- Insulates a round aluminium optics block that is held at a steady temperature, up to 40 °C.
- Datum: the block's axis on the heat sink's top face, which is 100 x 74.
- Block: 86 across, from 4 to 52 high. Screw heads on it reach 58, and those on the cap's flange, 44 square, reach 59.
- A cap, 36 across, rises through the top on the axis. A drip dish round it, 56 across, has its underside at 66.
- Light source at 180 degrees and detectors at 0, 25 and 90, all 8 across and 28 high; they stick out of the block and are fitted first.
- A heater-cooler's leads leave at 180 degrees, under the block.
- Leads rise from the block's top at (0, 33) and (-16, -33).
- It goes on after the optics and before the dish.

It has to drop over a block that already bristles with optics, so it is a hood with slots open at the bottom. Foam, moulded to shape in a two-plate mould, insulates and gives way where it grips.

Inside it is 88.5 across at the rim and 59 high, which just takes the screw heads. The 7 mm top then meets the dish at 66, and the wall is as thick. Walls lean 1 degree to leave the mould.

Four notches, 9 wide at the top and 32.5 high, pass the light source and detectors; a low one, 28 x 4, passes the leads. Their flanks lean 3 degrees, so the mould's halves can shut on each other there. The central hole is 35.8, so it grips the 36 mm cap and needs no fastener. Two small holes pass the leads.

The rim overhangs the sink's long sides. Heat lost there is to be tested.

CAD program (OpenSCAD, mm):

```openscad
// Optics jacket.

$fn = 180;

CELL_CAP_D = 36;
JACKET_T = 7;
JACKET_H = 59;
JACKET_DRAFT = 1;
OPTICS_JACKET = 88.5;
NOTCH_DRAFT = 3;  // the mould's halves shut on each other along the flanks of the hoods' notches
NOTCH_REACH = 100;
PELTIER = [40, 4];
OPTICS_BEAM_Z = 24;
OPTICS_PORT = 8;
DIODE_ANGLES = [0, 25, 90];
PROBE_AT = [0, 33];
CUT_OUT_Y = -33;
ARC_STEPS = 16;
eps = 0.01;

OPTICS_NOTCHES = [
    [180, 28, PELTIER[1]],
    for (angle = concat([180], DIODE_ANGLES))
        [angle, OPTICS_PORT + 1, PELTIER[1] + OPTICS_BEAM_Z + 4.5]
];
OPTICS_HOLES = [
    [[0, 0], CELL_CAP_D - 0.2],  // the first grips the cap
    [PROBE_AT, 8],
    [[-16, CUT_OUT_Y], 7]
];

// The skin of a foam hood, or its inside; the rim lies on the heat sink.
// The wall can run on below the rim, to cut through it.
module jacket_form(rim, out, below = 0) {
    r = rim / 2 + out;
    h = JACKET_H + out;
    fillet = 2 + out;
    arc_x = r - (h - fillet) * tan(JACKET_DRAFT) - fillet / cos(JACKET_DRAFT);
    arc = [
        for (i = [0 : ARC_STEPS])
            let (a = JACKET_DRAFT + (90 - JACKET_DRAFT) * i / ARC_STEPS)
            [arc_x + fillet * cos(a), h - fillet + fillet * sin(a)]
    ];
    rotate_extrude()
        polygon(concat(
            [[0, -below], [r + below * tan(JACKET_DRAFT), -below]],
            arc,
            [[0, h]]
        ));
}

// The notches in a hood's wall (angle, width, height), as bars from its middle outward.
module jacket_notches(notches) {
    for (notch = notches) {
        wide = notch[1];
        high = notch[2];
        flare = wide / 2 + high * tan(NOTCH_DRAFT);
        rotate([0, 0, notch[0]])
            rotate([90, 0, 90])
                linear_extrude(height = NOTCH_REACH)
                    polygon([
                        [-flare, -eps], [flare, -eps], [flare, 0],
                        [wide / 2, high], [-wide / 2, high], [-flare, 0]
                    ]);
    }
}

// A hood's inside, with the notches in its wall and the holes in its top (place, diameter).
module jacket_room(rim, notches, holes = []) {
    depth = JACKET_T + 2;
    jacket_form(rim, 0, eps);
    jacket_notches(notches);
    for (hole = holes)
        translate([hole[0][0], hole[0][1], JACKET_H - 1])
            cylinder(h = depth, r1 = hole[1] / 2, r2 = hole[1] / 2 - depth * tan(JACKET_DRAFT));
}

difference() {
    jacket_form(OPTICS_JACKET, JACKET_T);
    jacket_room(OPTICS_JACKET, OPTICS_NOTCHES, OPTICS_HOLES);
}
```
